- A sealed electrics bay is shut by a PP cover 876 mm wide, 804 mm high and 10 mm thick. This part stiffens the cover near its upper or lower edge and carries the magnetic catches of two doors outside it.
- Datum: the middle of the cover's outer face.
- The doors' inner faces lie 25 mm out from the datum.
- Two catches sit 120 mm either side of the middle, on a face 322 mm above or below it that looks toward the middle.
- Each catch is 46 mm long, with a 3 mm foot and two 2.9 x 9.5 mm tapping screws 35 mm apart, 16 mm out from the cover.
- Cover screws with 9.5 mm heads stand 425.5 mm to each side, and in a row 389.5 mm from the middle.
- Each catch pulls with 40 N. The cover is tested at 200 Pa and must not leak.
- 40 a year.

Nothing may pierce the cover inside its gasket, so the bar is welded on. That makes it PP, like the cover.

It stands 25 mm off the cover, which brings its outer face level with the doors' inner faces and puts the catches within reach of them. It is 20 mm thick, so the 12 mm deep pilot holes do not break through; the screws reach 6.5 mm into it past the catch's foot.

The catches alone need less than 300 mm of length. The bar runs to 800 mm so that it stiffens almost the whole width of the cover, and it still ends some 20 mm short of the screw heads at each side.

It is sawn from bar. Four 2.2 mm pilot holes, in pairs 35 mm apart, are then drilled in one face. They place the catches without marking out.

The part in CadQuery (millimetres):

```python
"""Cover bar. Stiffens the bay's cover, and carries the doors' catches.

The origin is the middle of the bar's outer face, level with the doors' inner faces.
y points to the cover, which is welded on at y = 25; z points toward the cover's middle.
"""

import cadquery as cq

SIDES = (-1, 1)
PILOT = {2.9: 2.2, 3.5: 2.7}
STOP_BAR_W, STOP_BAR_H = 25, 20
DOOR_CATCHES_X = (-120, 120)
CATCH_PITCH = 35
CATCH_SCREW_Y = 9
COVER_BAR_L = 800


def pair(pitch, at=(0, 0)):
    return [(at[0] + s * pitch / 2, at[1]) for s in SIDES]


fittings = DOOR_CATCHES_X

bar = (
    cq.Workplane("XY")
    .box(COVER_BAR_L, STOP_BAR_W, STOP_BAR_H, centered=(True, False, True))
    .faces(">Z")
    .workplane(origin=(0, 0, 0))
    .pushPoints([point for x in fittings for point in pair(CATCH_PITCH, (x, CATCH_SCREW_Y))])
    .hole(PILOT[2.9], 12)
)

result = bar
```
